- Two of these carry the lid of a pool robot and let it open by 91°.
- Datum: the hinge pin's axis, x rearward, y up, z along the pin from the arm's middle.
- Pin: 4 mm stainless, fixed in two cheeks 27.8 mm apart.
- Lid: two posts at x 83, z ±7, ending at y 6, with pilots for 2.9 mm screws from below.
- Fixed cover ahead of the lid: it spans the space above the pin out to radius 57. Its rear lower corner is about 19 above the pin's axis, and the arm should stop against it at 91°.
- A cross wall in the pocket, x 74 to 77.6, has its top at y −9.
- Free depth under the pin: to y −72.
- Shut, the lid's seal lifts with 40 N. With its middle 180 mm from the pin and the latch at 241 mm, each arm holds 5 N.
- Wet, chlorinated, never greased. 40,000 a year.

A straight arm from pin to lid would strike the fixed cover as the lid opens. The arm therefore drops from the pin at 72° below level and rises again on an arc of radius 59 about the pin. Turning about its own centre, the arc clears the cover's 57 mm edge by 2 mm at every angle. At 91° the spoke comes up against the cover and stops the lid.

Acetal turns on stainless steel without grease and hardly swells in water. Injection moulding suits the curved shape. The section is a band 3 mm thick and 22 mm wide with a central web 11 mm deep, stiffened by four cross ribs. The mould parts in the web's middle, so both halves draw along the pin.

The hub is 27.4 mm long, which leaves 0.2 mm at each cheek. The foot, 3 mm thick, fills the space up to the posts. Its screw slots open sideways, so they need no slides.

The model, in CadQuery:

```python
"""Hinge arm. A gooseneck, built about its pin (z), with +x rearward and +y upward."""

import math
import cadquery as cq

DRAFT = 0.6  # degrees
PIN_PLAY = 0.2
HINGE_Y = -88
HINGE_Z = 203
ARM_W = 22
ARM_R = 59
ARM_DEPTH = 11
ARM_SPOKE = -72  # degrees from +x; minus is downward
ARM_FOOT_Z, ARM_SCREW = 206, (7, -5)
POCKET_X = (80, 108)


def polar(r, degrees, u=0, v=0):
    return u + r * math.cos(math.radians(degrees)), v + r * math.sin(math.radians(degrees))


def taper(height, draft=DRAFT):
    return abs(height) * math.tan(math.radians(draft))


def slab(u0, u1, v0, v1, height, draft=DRAFT):
    """A block that stands on z = 0; it narrows toward its top by the draft."""
    return (
        cq.Workplane("XY")
        .center((u0 + u1) / 2, (v0 + v1) / 2)
        .rect(u1 - u0, v1 - v0)
        .extrude(height, taper=draft)
    )


foot, out, half = ARM_FOOT_Z - HINGE_Z, ARM_R + ARM_DEPTH, ARM_W / 2
screw, end = ARM_SCREW[1] - HINGE_Y, math.degrees(math.asin((foot + 1) / ARM_R))


def band(depth, z):
    """The gooseneck's line, depth thick toward its outside."""
    at = lambda r, a, aside=0: polar(aside, ARM_SPOKE - 90, *polar(r, a))
    t, corner = taper(z), ARM_SPOKE - math.degrees(math.asin(depth / (ARM_R + depth)))
    a, b = ARM_R + t, ARM_R + depth - t
    return (
        cq.Workplane("XY", origin=(0, 0, z))
        .moveTo(*at(3, ARM_SPOKE, t))
        .lineTo(*at(a, ARM_SPOKE, t))
        .threePointArc(at(a, -30), at(a, end))
        .lineTo(*at(b, end * a / b))
        .threePointArc(at(b, -30), at(b, corner, -t))
        .lineTo(*at(3, ARM_SPOKE, min(depth, 4) - t))
        .close()
        .val()
    )


# The half above z = 0: flange, web and pin barrel
barrel = (POCKET_X[1] - POCKET_X[0]) / 2 - 0.3
arm = (
    cq.Workplane(obj=cq.Solid.makeLoft([band(3, 0), band(3, half)], True))
    .union(cq.Solid.makeLoft([band(ARM_DEPTH, 0), band(ARM_DEPTH, 1.3)], True))
    .union(cq.Solid.makeCone(4.5, 4.5 - taper(barrel), barrel))
)

# Ribs across the gooseneck
for a in (-64, -46, -28, -10):
    rib = slab(ARM_R + 1, out - 0.3, -1, 1, half - 0.5)
    arm = arm.union(rib.rotate((0, 0, 0), (0, 0, 1), a))

# Foot and its gusset
arm = arm.union(slab(ARM_R + 0.3, screw + 6, foot, foot + 3, half + 0.6, 0.5))
gusset = (
    cq.Workplane("XY")
    .polyline([(out - 2, foot + 1), (out - 2, foot - 14), (screw + 5, foot - 1), (screw + 5, foot + 1)])
    .close()
    .extrude(1.5)
)
arm = arm.union(gusset)

# Pin hole
pin_r = (4 + PIN_PLAY) / 2
arm = arm.cut(cq.Solid.makeCone(pin_r, pin_r + taper(20), 20))

# Slots that open to the sides of the arm's foot
slot_z = ARM_SCREW[0] - 1.65
slot = (
    cq.Workplane("XY")
    .box(3.3, 10, 20 - slot_z, centered=(True, False, False))
    .edges("|Y")
    .fillet(1.6)
    .translate((screw, 0, slot_z))
)
arm = arm.cut(slot)

result = arm.mirror("XY", union=True)
```
